The floor of a pellet cooler is a row of nine bars with slots between them. Each bar carries the bed, leads pellets into the slots and lets air up. I need that bar.

Measure heights from the top of the scrapers below. These are flat, 76 mm wide, 130 mm apart, and when parked lie centred under the slots, where they must stop the flow. Pellets are 4 to 8 mm thick, rest at about 30 degrees, and must pass between bar and scraper. The bar spans 1,310 mm between two webs that end 116 mm up. Each web has a 25 mm air hole on the bar's centre line, 32 mm up; that air must reach the bed, but no pellets may get to the hole. A full bin puts 1.2 kN on each bar. Yearly need: 540.

An inverted V sheds pellets and leaves a duct beneath it. Both flanks slope at 60 degrees, twice the pellets' resting angle. The foot is 92 mm wide, which leaves 38 mm slots. With its lower edges 9.4 mm above the scraper, an 8 mm pellet passes. The parked scraper reaches 17 mm beyond each edge, so the heap would need 29 degrees to run off. That is just under 30, and worth a test.

The air holes open under the V. From there air leaves below the edges and through forty slots in each flank, 110 by 2.7 mm, too fine for a 4 mm pellet.

1.2 kN spread over 1,310 mm makes 200 Nm, less than 40 MPa in 2.66 mm mild steel sheet, with the slots allowed for. The blank is laser cut, slots included, folded once, and welded between the webs.

The part in FreeCAD (millimetres):

```python
"""Ridge, lying along z with y up. y = 0 is at the outer edges of its foot, 10.7 mm above the top of the scrapers."""

from math import cos, radians, sin, tan
import FreeCAD as App
import Part
from FreeCAD import Vector

SHEET = 2.66
BEND_R = 3.2
WEB_Y = 655
RIDGE_WIDTH = 92
RIDGE_ANGLE = 60
LOUVRE, LOUVRE_PITCH, LOUVRES = (110, 2.7), (128, 11), (10, 4)  # air slots, finer than a pellet

half, angle = RIDGE_WIDTH / 2, radians(RIDGE_ANGLE)
across, up = sin(angle), cos(angle)
outer_r = BEND_R + SHEET
bend_y = half * tan(angle) - outer_r / up  # centre of the bend

outer = [
    Vector(half, 0, -WEB_Y),
    Vector(outer_r * across, bend_y + outer_r * up, -WEB_Y),
    Vector(0, bend_y + outer_r, -WEB_Y),
    Vector(-outer_r * across, bend_y + outer_r * up, -WEB_Y),
    Vector(-half, 0, -WEB_Y),
]
inner = [
    Vector(-half + SHEET * across, -SHEET * up, -WEB_Y),
    Vector(-BEND_R * across, bend_y + BEND_R * up, -WEB_Y),
    Vector(0, bend_y + BEND_R, -WEB_Y),
    Vector(BEND_R * across, bend_y + BEND_R * up, -WEB_Y),
    Vector(half - SHEET * across, -SHEET * up, -WEB_Y),
]
profile = Part.Wire([
    Part.LineSegment(outer[0], outer[1]).toShape(),
    Part.Arc(outer[1], outer[2], outer[3]).toShape(),
    Part.LineSegment(outer[3], outer[4]).toShape(),
    Part.LineSegment(outer[4], inner[0]).toShape(),
    Part.LineSegment(inner[0], inner[1]).toShape(),
    Part.Arc(inner[1], inner[2], inner[3]).toShape(),
    Part.LineSegment(inner[3], inner[4]).toShape(),
    Part.LineSegment(inner[4], outer[0]).toShape(),
])
result = Part.Face(profile).extrude(Vector(0, 0, 2 * WEB_Y))

for s in (-1, 1):
    # x along the normal of the flank, y along its slope
    flank = App.Placement(
        Vector(s * half * 0.6, half * 0.4 * tan(angle), 0),
        App.Rotation(Vector(0, 0, 1), 90 - s * RIDGE_ANGLE),
    )
    louvres = Part.makeCompound([
        Part.makeBox(
            4 * SHEET,
            LOUVRE[1],
            LOUVRE[0],
            Vector(
                -2 * SHEET,
                (j - (LOUVRES[1] - 1) / 2) * LOUVRE_PITCH[1] - LOUVRE[1] / 2,
                (i - (LOUVRES[0] - 1) / 2) * LOUVRE_PITCH[0] - LOUVRE[0] / 2,
            ),
        )
        for i in range(LOUVRES[0])
        for j in range(LOUVRES[1])
    ])
    louvres.Placement = flank
    result = result.cut(louvres)

Part.show(result)
```
